- Carries a machine slide along an 8 mm ball screw; 20,000 needed a year.
- Datum: the face that seats on the carriage, and the screw's axis.
- Carriage: 14 H7 bore with a sharp mouth; four M3 tapped holes on a 21 mm circle, 30° each side of the long axis. Room: 30 x 20 mm at the seat, 18 mm overall length.
- Balls: 1.2 mm on an 8.2 mm circle, 2 mm lead, right hand, 45° contact both ways, in three one-turn circuits.
- Three deflectors return the balls. They enter from the screw's side, at -30°, 90° and 210° from the long axis, centred 6.67, 4 and 1.33 mm inside the carriage bore. Each is 3.4 mm thick, with a round back of 3.075 mm radius centred 2.65 mm off the axis, and needs 0.1 mm clearance all round. The groove passes 1 mm each side of its middle. Two wings on each deflector seat in the idle groove just past the pocket, without that clearance, and set it level with the track.
- Thrust: 2,210 N static, either way. The carriage keeps the nut square.
- Greased, under a cover, -10 to 80 °C.

The track must be hard, but the piece also has to be bored, chased and milled first. That suits 16MnCr5: turn it from bar, carburise, lap the groove, then grind the barrel and seat. Barrel and flange are one piece, so thrust crosses no joint.

The groove runs right through for the chaser and the lap. The 8.5 mm bore clears the screw by 0.25 mm a side.

The deflectors sit in blind pockets 3.6 mm wide, cut from the bore by a 6.35 mm keyseat cutter. This keeps the barrel's locating surface whole, with 1.18 mm of wall behind the pockets, or 0.97 mm where the undercut passes one. Windows cut from outside would break that surface.

The flange is 27 mm long, 18 mm across flats and 4 mm thick, with 3.4 mm clearance holes. The barrel enters the carriage by 12 mm. An undercut 0.2 mm deep at its root clears the bore's sharp mouth, so the flange seats flat.

The model, in FreeCAD:

```python
"""Ball nut, from the barrel's free end (z = 0) up: the seat on the carriage is at z = 12, and the long axis is x."""

from math import asin, cos, radians, sin, sqrt, tan
import FreeCAD as App
import Part
from FreeCAD import Vector

LEAD = 2
BALL_D, TRACK_R = 1.2, 4.1  # the balls and the circle of their centres
ARCH_R, CONTACT = 0.64, 45  # each arc, and the contact angle under thrust
FOOT, FLANK = 26, 65  # the slopes at which an arc begins and ends
ROOT_W, ROOT_SLOPE = 0.4, 60  # a relief between the arcs holds grease and keeps the balls off the floor
PLAY = 0.03  # along the axis; it is set at assembly by the choice of graded balls
ARCH_RISE = (ARCH_R - BALL_D / 2) * cos(radians(CONTACT))  # from the ball's centre to an arc's: across the axis,
ARCH_SIDE = (ARCH_R - BALL_D / 2) * sin(radians(CONTACT)) - PLAY / 4  # and along it
RELIEF_W = 0.8
CHAMFER, EDGE = 0.5, 0.2
REAR = 90
BARREL_D, NUT_L = 14, 16  # h6, for an ISO 286 H7 housing
FLANGE_D, FLANGE_T, FLANGE_AF = 27, 4, 18
UNDERCUT = 0.2  # depth and radius at the barrel's root, so that the flange seats on a sharp housing mouth
BOLT_D, BOLT_CIRCLE, BOLT_ANGLE = 3.4, 21, 30  # ISO 273 holes for M3
BORE_D = 8.5
CIRCUITS = 3
POCKET_D, POCKET_W, POCKET_X = 6.35, 3.6, 2.65  # a 1/4 in cutter; the width, and the centre off the axis
POCKET_Z, POCKET_STEP = NUT_L // 2, 360 / CIRCUITS  # evenly spaced, so that the unloaded arcs cancel
SEAT_Z = NUT_L - FLANGE_T
BOLT_ANGLES = [side + way * BOLT_ANGLE for side in (0, 180) for way in (-1, 1)]
POCKETS = [(REAR + k * POCKET_STEP, POCKET_Z + k * LEAD * (1 + POCKET_STEP / 360)) for k in (-1, 0, 1)]
NUT_GROOVE_Z = POCKET_Z - 4.5 * LEAD  # a pocket straddles a land; the groove starts at the rear, under the nut
NUT = 1  # the way from the ball to the groove's floor


def arch_point(way, slope):
    """The point of a groove's upper arc where it has this slope."""
    return Vector(TRACK_R + way * (ARCH_R * cos(radians(slope)) - ARCH_RISE), 0,
                  ARCH_R * sin(radians(slope)) - ARCH_SIDE)


def root_point(way):
    """The upper corner of the relief in a groove's floor."""
    foot = arch_point(way, FOOT)
    return Vector(foot.x + way * (foot.z - ROOT_W / 2) * tan(radians(ROOT_SLOPE)), 0, ROOT_W / 2)


def place(shape, angle, z):
    placement = App.Placement(Vector(0, 0, z), App.Rotation(Vector(0, 0, 1), angle))
    return shape.transformed(placement.toMatrix())


def helical(section, turns=1):
    """A section through the axis, swept up the helix."""
    helix = Part.Wire(Part.makeHelix(LEAD, LEAD * turns, TRACK_R))
    return helix.makePipeShell([section], True, True)


def groove_section(way):
    """The ball groove, with relieved edges in the nut."""
    root, foot, rim = root_point(way), arch_point(way, FOOT), arch_point(way, FLANK)
    slope = radians(90 + ROOT_SLOPE)
    end = rim + Vector(cos(slope), 0, sin(slope)) * (ARCH_R / 2)
    corner = Vector(end.x - way * EDGE, 0, end.z)
    upper = [Part.makeLine(root, foot),
             Part.Arc(foot, arch_point(way, (FOOT + FLANK) / 2), rim).toShape(),
             Part.makeLine(rim, end),
             Part.makeLine(end, corner)]
    lower = [edge.mirror(Vector(0, 0, 0), Vector(0, 0, 1)) for edge in reversed(upper)]
    land = Part.makeLine(corner, Vector(corner.x, 0, -corner.z))
    floor = Part.makeLine(Vector(root.x, 0, -root.z), root)
    return Part.Wire(upper + [land] + lower + [floor])


bore, barrel, flange, turn = BORE_D / 2, BARREL_D / 2, FLANGE_D / 2, helical(groove_section(NUT))

section = Part.makePolygon([Vector(x, 0, z) for x, z in (
    (barrel, SEAT_Z), (flange - EDGE, SEAT_Z), (flange, SEAT_Z + EDGE),
    (flange, NUT_L - CHAMFER), (flange - CHAMFER, NUT_L),
    (bore + CHAMFER, NUT_L), (bore, NUT_L - CHAMFER),
    (bore, CHAMFER), (bore + CHAMFER, 0),
    (barrel - EDGE, 0), (barrel, EDGE),
    (barrel, SEAT_Z - RELIEF_W), (barrel - UNDERCUT, SEAT_Z - RELIEF_W / 2),
    (barrel - UNDERCUT, SEAT_Z - UNDERCUT))])
fillet = Part.Arc(Vector(barrel - UNDERCUT, 0, SEAT_Z - UNDERCUT),
                  Vector(barrel - UNDERCUT * cos(radians(45)), 0, SEAT_Z - UNDERCUT + UNDERCUT * sin(radians(45))),
                  Vector(barrel, 0, SEAT_Z)).toShape()
nut = Part.Face(Part.Wire(section.Edges + [fillet])).revolve(Vector(0, 0, 0), Vector(0, 0, 1), 360)

# Flats with broken corners, and bolt holes
rim, flat = flange + EDGE / 2, FLANGE_AF / 2
flat_x = sqrt(rim ** 2 - flat ** 2) - CHAMFER
corner = asin(flat / rim) - CHAMFER / rim
rim_x, rim_y = rim * cos(corner), rim * sin(corner)
top = [Vector(rim_x, rim_y, 0), Vector(flat_x, flat, 0), Vector(-flat_x, flat, 0), Vector(-rim_x, rim_y, 0)]
bottom = [Vector(-p.x, -p.y, 0) for p in top]
outline = Part.Wire(
    Part.makePolygon(top).Edges
    + [Part.Arc(top[-1], Vector(-rim, 0, 0), bottom[0]).toShape()]
    + Part.makePolygon(bottom).Edges
    + [Part.Arc(bottom[-1], Vector(rim, 0, 0), top[0]).toShape()])
nut = nut.common(Part.Face(outline).extrude(Vector(0, 0, NUT_L)))
hole = Part.makeCylinder(BOLT_D / 2, NUT_L, Vector(BOLT_CIRCLE / 2, 0, 0))
countersink = Part.makeCone(BOLT_D / 2, BOLT_D / 2 + EDGE, EDGE, Vector(BOLT_CIRCLE / 2, 0, NUT_L - EDGE))
for angle in BOLT_ANGLES:
    nut = nut.cut(place(hole, angle, 0)).cut(place(countersink, angle, 0))

# Ball groove, right through; lapped after hardening for want of a thread grinder
for z in range(int(NUT_GROOVE_Z) - LEAD, NUT_L + 1, LEAD):
    nut = nut.cut(place(turn, REAR, z))

# Deflector pockets
cutter = Part.makeCylinder(POCKET_D / 2, POCKET_W, Vector(POCKET_X, 0, -POCKET_W / 2))
for angle, z in POCKETS:
    nut = nut.cut(place(cutter, angle, z))

result = nut
Part.show(result)
```
